- Lets a lifting rod pass out of an ultra-high-vacuum vessel, and carries the fixed end of the bellows that seals it.
- Seat: ISO 3669 CF16, outside 34 mm, six M4 threads on a 27 circle, recess 21.4, knife edge 18.3. Its face is the datum.
- The rod is 8 mm thick, on the axis, and moves 25 mm lengthways. It is guided elsewhere and must not touch.
- The bellows is 18 outside and 9 inside, and starts 10 mm above the datum. The vacuum is inside it.
- The M4 screws have heads 7 mm across and must go in with the bellows in place.
- Air pressure on the bellows: about 15 N. Bakes at 200 °C.
- 8 a year.

With 25 mm of travel behind a welded bellows, this flange only has to seal, hold and stay out of the way. It is turned from 316L bar in one piece with its neck and parted off, then chucked the other way round to turn the seal face, recess and knife edge, so that no tool mark crosses the edge. The holes are drilled and the grooves milled.

- The disc is 34 × 7.5. Above it an 18 mm neck rises 2.5 to the height at which the bellows starts, and matches its outside for the weld.
- The screw heads reach in to 13.5 − 3.5 = 10 mm from the axis. The neck's radius is 9, so 1 mm is left and every screw can be fitted past the bellows.
- The bore is 8.5, which keeps 0.25 round the rod and lets the bellows be pumped.
- Six 4.4 holes take the screws.
- Two grooves across the face bring test gas to the gasket.

The model, in FreeCAD:

```python
"""Lift flange."""

import math

import FreeCAD as App
import Part
from FreeCAD import Vector

CF16_OD, CF16_THICK = 34, 7.5
CF16_BOLTS, CF16_HOLE, CF16_CIRCLE = 6, 4.4, 27
CF16_RECESS, CF16_KNIFE = 21.4, 18.3
KNIFE_TIP, KNIFE_FLOOR, KNIFE_BACK, KNIFE_ANGLE, KNIFE_ROOT = 0.65, 1.2, 0.3, 20, 0.5
LEAK_W, LEAK_DEEP = 2.5, 0.5  # two grooves let the test gas reach the gasket
ROD_D = 8
LIFT_BELLOWS_D = 18
LIFT_BASE = 10


def tan(angle):
    return math.tan(math.radians(angle))


def circle_of(d, count):
    """A bolt circle whose holes straddle the x axis."""
    angles = [math.radians((k + 0.5) * 360 / count) for k in range(count)]
    return [Vector(d / 2 * math.cos(a), d / 2 * math.sin(a), 0) for a in angles]


def rod(d, z0, z1, at=Vector(0, 0, 0)):
    return Part.makeCylinder(d / 2, z1 - z0, at + Vector(0, 0, z0))


def knife_room():
    """The gasket recess, sunk toward +z."""
    tip, wall = CF16_KNIFE / 2, CF16_RECESS / 2
    deep = KNIFE_TIP + (wall - tip) * tan(KNIFE_ANGLE)

    # the root fillet, tangent to the wall and to the slope of the knife
    reach = KNIFE_ROOT / tan((90 - KNIFE_ANGLE) / 2)
    slope = math.radians(KNIFE_ANGLE)
    middle = math.radians((90 + KNIFE_ANGLE) / 2)
    root_wall = Vector(wall, 0, deep - reach)
    root_middle = Vector(
        wall - KNIFE_ROOT + KNIFE_ROOT * math.cos(middle),
        0,
        deep - reach + KNIFE_ROOT * math.sin(middle),
    )
    root_slope = Vector(wall - reach * math.cos(slope), 0, deep - reach * math.sin(slope))

    outline = Part.makePolygon([
        root_slope,
        Vector(tip, 0, KNIFE_TIP),
        Vector(tip - KNIFE_BACK, 0, KNIFE_FLOOR),
        Vector(0, 0, KNIFE_FLOOR),
        Vector(0, 0, 0),
        Vector(wall, 0, 0),
        root_wall,
    ])
    root = Part.Arc(root_wall, root_middle, root_slope).toShape()
    section = Part.Face(Part.Wire(outline.Edges + [root]))
    return section.revolve(Vector(0, 0, 0), Vector(0, 0, 1), 360)


def cf_disc():
    """A flange with its seal face on z = 0 and its body above."""
    disc = rod(CF16_OD, 0, CF16_THICK)
    leak = Part.makeBox(2 * CF16_OD, LEAK_W, LEAK_DEEP, Vector(-CF16_OD, -LEAK_W / 2, 0))
    disc = disc.cut(leak)
    disc = disc.cut(knife_room())
    for p in circle_of(CF16_CIRCLE, CF16_BOLTS):
        disc = disc.cut(rod(CF16_HOLE, 0, CF16_THICK, p))
    return disc


flange = cf_disc()
flange = flange.fuse(rod(LIFT_BELLOWS_D, CF16_THICK, LIFT_BASE)).removeSplitter()
flange = flange.cut(rod(ROD_D + 0.5, 0, LIFT_BASE))

result = flange
Part.show(result)
```
